A pump hangs from a flat plate over a tank opening. The plate must close round a column whose two end flanges are too big to thread through it, so it comes in two pieces; you have the smaller one.

Take the column's axis as origin. The other piece meets yours along x = 0, where the two become one rigid plate, 245 mm wide in y. Yours covers the side toward +x.

- Column: 97 mm across, 103 mm at the fillet under its head.
- Four M8 screws clamp head and plate on a 130 mm circle; two fall in your piece, at 45 degrees.
- Tank threads, M8: x = 86.5, y = ±109.
- The opening ends at x = 90 and y = ±102. Lap it by 8 mm or more.

The column hangs nearer your end, so your piece carries two thirds of the pump, 220 N, amid coolant splashes. 3,000 a year.

This is a flat piece with holes, so it is laser cut from S235 sheet. That needs no press tool, and the steel welds readily to the other half. Bare S235 would rust under the coolant splashes, so the plate is painted after welding.

The outline runs from the seam at x = 0 to x = 100 and is 245 mm wide. It laps the opening by 10 mm at the end and 20.5 mm at the sides. The two outer corners have 5 mm radii; the seam edge is left straight and square for a butt weld.

A half round of 52 mm radius clears the column's 51.5 mm fillet. All four holes are 9 mm, which gives the M8 screws 1 mm of play for weld shrinkage.

Thickness is 4.76 mm, a stock size. The 220 N act at the clamp screws, 40.5 mm inside the tank screws. About 178 mm of width is left there, so bending stress is 220 x 40.5 / (178 x 4.76² / 6) = 13 MPa. The thickness serves stiffness and welding rather than strength.

The part in FreeCAD (millimetres):

```python
"""Short plate."""

import FreeCAD as App
import Part
from FreeCAD import Vector
import math

DIAGONAL = 45  # the clamp screws lie on the diagonals
CLEAR = {4: 4.5, 5: 5.5, 6: 6.6, 8: 9}
PLATE_T = 4.76
PLATE_W = 245
PLATE_SHORT = 100
PLATE_R = 5
PLATE_BORE = 104
TANK_HOLE_EDGE = 13.5
FLANGE_PCD = 130

length = PLATE_SHORT

plate = Part.makeBox(length, PLATE_W, PLATE_T, Vector(0, -PLATE_W / 2, 0))
corners = [e for e in plate.Edges
           if abs(e.CenterOfMass.x - length) < 1e-6
           and abs(e.CenterOfMass.z - PLATE_T / 2) < 1e-6]
plate = plate.makeFillet(PLATE_R, corners)

# turned so that the seam of the bore lies outside the plate
bore = Part.makeCylinder(PLATE_BORE / 2, PLATE_T)
bore = bore.rotated(Vector(0, 0, 0), Vector(0, 0, 1), 180)

cutters = [bore]
for side in (-1, 1):
    angle = math.radians(side * DIAGONAL)
    flange_hole = Vector(FLANGE_PCD / 2 * math.cos(angle), FLANGE_PCD / 2 * math.sin(angle), 0)
    tank_hole = Vector(length - TANK_HOLE_EDGE, side * (PLATE_W / 2 - TANK_HOLE_EDGE), 0)
    for centre in (flange_hole, tank_hole):
        cutters.append(Part.makeCylinder(CLEAR[8] / 2, PLATE_T, centre))

result = plate.cut(cutters)
Part.show(result)
```
